The rotor of an 85 W, two-pole induction motor needs a closed set of conductors in its iron core. The stator's field drives current round them, and that current makes the torque.

- Core: 70 mm long, 35.4 mm across, with 17 closed slots twisted by 21° from end to end.
- Slot: drop-shaped, 3.6 mm wide at 15.1 mm radius and 2.4 mm wide at 12.3 mm, each end a full round.
- All conductors must be joined to each other at both ends of the core.
- Shaft: 15 mm across, fitted later.
- Winding heads: inner radius 20.2 mm.
- Bearing housings: 15 mm beyond each end of the core.
- The core's outside is ground after this piece is in.
- Duty: 2,800 rpm, 0.29 N·m, 0.65 N·m at start. The rotor must be balanced.
- 10,000 rotors a year.

Bars that twist through closed slots cannot be pushed in, so the cage is die-cast in aluminium straight through the core. Seventeen bars and two end rings come out as one piece, with no joints to resist the current.

The rings are sized by their current. With 17 bars and two poles, a ring carries about 2.7 times a bar's current, 1 / (2 sin(180°/17)). Each bar has 16 mm² and each ring about 37 mm², so the ring's current density is within a fifth of the bars'.

Each ring is 5 mm thick and spans radii 9.5 to 17.3 mm at the core. It covers every slot, stays 0.4 mm inside the core's ground surface and clears the shaft by 2 mm. Its sides taper by 0.4 mm so that it leaves the die. The rings are also where metal is taken off to balance the rotor.

Slip and heating are still to be tested.

CAD program (build123d, mm):

```python
"""Rotor cage."""

from build123d import *

STACK_L = 70
BARS, BAR_D, BAR_R, BAR_FOOT_D, BAR_FOOT_R, SKEW, END_RING = 17, 3.6, 15.1, 2.4, 12.3, 21, 5


def section(*points):
    """Half section to revolve about z, from (radius, z) corners; a third number is the corner's radius."""
    with BuildSketch(Plane.XZ) as half:
        Polygon(*[p[:2] for p in points], align=None)
        for r, z, corner in (p for p in points if len(p) == 3):
            fillet(half.vertices().sort_by_distance((r, z))[0], corner)
    return half.sketch


def skewed_bars():
    """Drop-shaped, between nearly parallel teeth."""
    lean = (BAR_D - BAR_FOOT_D) / 2 / (BAR_R - BAR_FOOT_R)
    head, foot = ([(r - d / 2 * lean, side * d / 2 * (1 - lean ** 2) ** 0.5) for side in (1, -1)] for r, d in ((BAR_R, BAR_D), (BAR_FOOT_R, BAR_FOOT_D)))
    with BuildSketch(Plane.XY.offset(-STACK_L / 2)) as end:
        with BuildLine():
            ThreePointArc(head[0], (BAR_R + BAR_D / 2, 0), head[1])
            ThreePointArc(foot[0], (BAR_FOOT_R - BAR_FOOT_D / 2, 0), foot[1])
            for side in zip(head, foot):
                Line(*side)
        make_face()
    bar = Solid.extrude_linear_with_rotation(end.sketch.face(), (0, 0, 0), (0, 0, STACK_L), SKEW)
    return [Rot(0, 0, 360 * k / BARS) * bar for k in range(BARS)]


def end_rings():
    foot, out = STACK_L / 2, BAR_R + BAR_D / 2 + 0.4
    with BuildPart() as rings:
        revolve(section((9.5, foot), (out, foot), (out - 0.4, foot + END_RING, 1), (9.9, foot + END_RING, 1)), Axis.Z)
        mirror(about=Plane.XY)
    return rings.part


with BuildPart() as cage:
    add(end_rings())
    add(skewed_bars())

result = cage.part
```
